- Holds a golf umbrella by its grip, upright or tilted, beside a trolley handle.
- Umbrella grip: up to 34 mm across; a thumb screw with an M6 × 40 stud clamps it.
- Datum: the tilt axis, and the plane where the holder's teeth mesh with the handle clamp.
- Clamp: 18 face teeth, 30° flanks, 6.3 to 10 mm radius. Its face lies 1 mm behind the mesh plane, and its top 11 mm above the axis.
- Tilt lock: a 30 mm star knob with an M6 × 30 stud, passed through the holder into a fixed nut that lies 3.8 to 9 mm behind the mesh plane.
- Thread for the thumb screw: bought brass insert, 8.4 × 8 mm, for an 8 mm hole.
- Moved by hand; sun, rain and light wind, with no rated load.
- 3,000 a year.

A deep socket with teeth at its foot is a job for moulding, in glass-filled nylon for the teeth's sake.

The knob's 30 mm stud must just fill the nut, so the seat for the knob lies 21 mm from the mesh plane: 1 mm of tooth space and a 20 mm wide eye. Eighteen teeth give 20° steps.

The socket starts 30 mm above the axis, clear of the clamp's top and with room for fingers round the knob. It is 150 mm long with 2.4 mm walls. A long core draws out of its mouth, so the bore tapers from 38.2 mm to about 35.4 mm, still over the 34 mm grip.

A nose along one side gives the thumb screw's tip 6 mm to withdraw out of the round bore. A boss outside it takes the insert. Eye and neck are cored to keep the walls even. The floor is closed, so rainwater has to be tipped out.

The model, in build123d:

```python
"""Umbrella tube.

x runs along the tilt axis from the middle of the eye, with the mesh plane at x = -11; z runs up the socket.
"""

from math import cos, radians, sin, tan
from build123d import *

DRAFT = 1
TOOTH_TIP = 0.65
DISC_Z = (1, 4)
THUMB_INSERT = (8.4, 6, 8)
INSERT_GRIP = 0.4
EYE_D = 28
EYE_WIDTH = 20
UMBRELLA_TEETH = (18, 6.3, 10)
UMBRELLA_SPAN, UMBRELLA_R, UMBRELLA_WALL, UMBRELLA_NOSE, THUMB_Z, THUMB_BOSS = (30, 180), 21.5, 2.4, 6, 130, 35
CUT = Mode.SUBTRACT
BOTH = (1, -1)


def polar(r, angle):
    return r * cos(radians(angle)), r * sin(radians(angle))


def facing(origin, z_dir, x_dir=None):
    return Location(Plane(origin=origin, x_dir=x_dir, z_dir=z_dir))


def outline(points, plane=Plane.XZ):
    with BuildSketch(plane) as sketch:
        with BuildLine():
            Polyline(*points, close=True)
        make_face()
    return sketch.sketch


def post(d, z0, z1, draft=DRAFT, at=(0, 0)):
    """A drafted boss or core pin, d across at z0 and narrowing toward z1."""
    height = abs(z1 - z0)
    return Solid.make_cone(d / 2, d / 2 - height * tan(radians(draft)), height, Plane((*at, z0), (1, 0, 0), (0, 0, z1 - z0)))


def slab(width, length, z0, z1, draft=DRAFT, at=(0, 0), radius=0):
    """A drafted rib or pocket, of that size at z0 and narrowing toward z1."""
    with BuildPart() as block:
        for z, lean in ((z0, 0), (z1, abs(z1 - z0) * tan(radians(draft)))):
            with BuildSketch(Plane.XY.offset(z)), Locations(at):
                if radius:
                    RectangleRounded(width - 2 * lean, length - 2 * lean, radius - lean)
                else:
                    Rectangle(width - 2 * lean, length - 2 * lean)
        loft(ruled=True)
    return block.part


def face_teeth(count, inner, outer):
    """Teeth with 30 degree flanks that mesh about the plane z = 0 and stand on a face above it"""
    flank = tan(radians(30))

    def section(r):
        width = r * tan(radians(90 / count))
        return outline([(side * (width + z * flank), z) for side, z in ((-1, DISC_Z[0]), (1, DISC_Z[0]), (1, -TOOTH_TIP), (-1, -TOOTH_TIP))], Plane.YZ.offset(r))

    with BuildPart() as tooth:
        loft([section(inner), section(outer)])
    return [tooth.part.solid().rotate(Axis.Z, k * 360 / count) for k in range(count)]


def umbrella_body(inset, top, bottom, draft=0.55):
    """A round tube with a nose for the thumb screw, narrowing downward."""
    r = UMBRELLA_R - inset
    with BuildPart() as body:
        with BuildSketch(Plane.XY.offset(top)) as section:
            Circle(r)
            Polygon(polar(r, 128), (-r - UMBRELLA_NOSE, 9 - inset / 2), (-r - UMBRELLA_NOSE, inset / 2 - 9), polar(r, -128), (0, 0), align=None)
            fillet(section.vertices().group_by(Axis.X)[0], 6.5 - inset)
        extrude(amount=bottom - top, taper=draft)
    return body.part


def umbrella_bore():
    return umbrella_body(UMBRELLA_WALL, UMBRELLA_SPAN[1], UMBRELLA_SPAN[0] + UMBRELLA_WALL)


bottom, top = UMBRELLA_SPAN
sideways = Rot(0, 90, 0)
with BuildPart() as holder:
    lean = 30 * tan(radians(DRAFT))
    for z, piece in ((bottom, umbrella_body(0, top, bottom)), (top - 3, umbrella_body(-1.8, top, top - 3))):
        add(piece - extrude(outline([(-30, z - 1), (30, z - 1), (30, z + lean), (0, z), (-30, z + lean)]), 30, both=True, mode=Mode.PRIVATE))
    for side in BOTH:
        add([sideways * post(EYE_D, 0, side * EYE_WIDTH / 2), sideways * slab(bottom - 7, 22, 0, side * (EYE_WIDTH / 2 - 1), at=(-bottom / 2 - 4.5, 0))])
    mesh = facing((-EYE_WIDTH / 2 - DISC_Z[0], 0, 0), (1, 0, 0), (0, 0, 1))
    add([mesh * tooth for tooth in face_teeth(*UMBRELLA_TEETH)])
    add(sideways * (post(EYE_D - 5.2, EYE_WIDTH / 2, 2.6 - EYE_WIDTH / 2) - post(12.6, -EYE_WIDTH / 2, EYE_WIDTH)), mode=CUT)
    for side in BOTH:  # the neck is cored from both faces
        neck = slab(bottom - 8, 17, side * EYE_WIDTH / 2, side * 1.3, at=(-bottom / 2 - 3.6, 0), radius=1.5) - post(EYE_D + 0.1, 0, side * EYE_WIDTH)
        add([sideways * neck, sideways * post(6.7, side * EYE_WIDTH / 2, 0)], mode=CUT)
    add(Pos(0, 0, THUMB_Z) * sideways * post(15.5, -UMBRELLA_R, -THUMB_BOSS))
    add(umbrella_bore(), mode=CUT)
    add(Pos(0, 0, THUMB_Z) * sideways * post(THUMB_INSERT[0] - INSERT_GRIP + 0.1, -THUMB_BOSS, -UMBRELLA_R, 0.55), mode=CUT)  # M6 heat-set insert

result = holder.part
```
